Behind the side hatch of a lift cart, an upright panel carries the hydraulic hand controls and guides two locking levers. We need 24 a year.

Datum: middle of the panel's foot on the steel cart floor, seen from outside; x to the right, z up.

- Lowering valve at (25, 207) and hand pump at (-15, 149): bodies 36 mm across, each held by two M4 screws 24 mm to its left and right.
- Two clips for the pump's lever at (±70, 253), one M4 screw each.
- Two levers of 14 mm pass through. Each rests at z = 159.5, with its axis at x = ±74 when unlocked and ±120 when locked. It must stay in either place until someone lifts it.
- The pump's lever is pushed up and down with 250 N, 630 mm out from the panel.
- Moving arms pass 195 mm to each side of the middle.
- Indoors, dusty.

The panel is a flat piece with many openings and one hard load, the pump lever. I cut it by laser from 6 mm S235, tap the M4 holes, weld its foot to the floor and paint it.

At the foot the pump bends it with 250 N × 0.63 m = 158 N m. A section 310 mm wide and 6 mm thick has 1,860 mm³, so the stress is 85 MPa against 235. The width also leaves 27 mm of plate outside the lever slots, and 40 mm to the passing arms.

The valve and pump get 37 mm holes, 1 mm over their bodies.

Each lever runs in a gate 16 mm wide: a level slot with a notch going 16 mm down at both ends. The lever drops into a notch by its own weight and has to be lifted before it can move sideways. The notch floors lie at z = 152.5, which puts the axis of a 14 mm lever at 159.5.

CAD program (build123d, mm):

```python
"""Valve panel, drawn flat and seen from outside: x to the right, y up. Its foot lies at y = 73, so y is the brief's z plus 73."""

from build123d import *

SIDES = (-1, 1)


def paired(*spots):
    """The spots and their mirror images across x = 0."""
    return [(s * x, y) for x, y in spots for s in (SIDES if x else (1,))]


SILL = 65
SKIN_T = 6
FLOOR_T = 8
FLOOR_Z = SILL + FLOOR_T
SERVICE_TOP = 350
VALVE_PANEL_W = 310
KNOB_AT = (25, 280)
SOCKET_AT = (-15, 222)
FITTING_D = 36
FITTING_SCREWS = paired((24, 0))
SERVICE_SCREWS = [(x + dx, z) for x, z in (KNOB_AT, SOCKET_AT) for dx, _ in FITTING_SCREWS]
OUTER_Y = 310
TRACK_ROLLER_D = 99
TRACK_BACK = 85
TRACK_Y = OUTER_Y - TRACK_BACK
TRACK_Z = 183
PROP_THROW = 46
PROP_BOSS_L = 80
PROP_Y = TRACK_Y - PROP_BOSS_L - 25 - PROP_THROW  # a lever's axis when unlocked
LEVER_D = 14
GATE_W = 16
GATE_RISE = 16
FOOT_Z = TRACK_Z + TRACK_ROLLER_D / 2
LEVER_CLIPS = paired((70, 326))


def area(x0, x1, y0, y1, radius=0, mode=Mode.ADD):
    with Locations(((x0 + x1) / 2, (y0 + y1) / 2)):
        if radius:
            RectangleRounded(abs(x1 - x0), abs(y1 - y0), radius, mode=mode)
        else:
            Rectangle(abs(x1 - x0), abs(y1 - y0), mode=mode)


def holes(diameter, spots):
    with Locations(*spots):
        Circle(diameter / 2, mode=Mode.SUBTRACT)


def service_outline(width):
    with BuildSketch(mode=Mode.PRIVATE) as outline:
        area(-width / 2, width / 2, FLOOR_Z, SERVICE_TOP)
        holes(FITTING_D + 1, [KNOB_AT, SOCKET_AT])
        holes(4, SERVICE_SCREWS)
    return outline.sketch


notch = FOOT_Z + (GATE_W - LEVER_D) / 2
with BuildPart() as part:
    with BuildSketch():
        add(service_outline(VALVE_PANEL_W))
        holes(4, LEVER_CLIPS)
        with Locations(*paired((PROP_Y + PROP_THROW / 2, notch + GATE_RISE))):
            SlotCenterToCenter(PROP_THROW, GATE_W, mode=Mode.SUBTRACT)
        with Locations(*paired((PROP_Y, notch + GATE_RISE / 2), (PROP_Y + PROP_THROW, notch + GATE_RISE / 2))):
            SlotCenterToCenter(GATE_RISE, GATE_W, rotation=90, mode=Mode.SUBTRACT)
    extrude(amount=SKIN_T / 2, both=True)

result = part.part
```
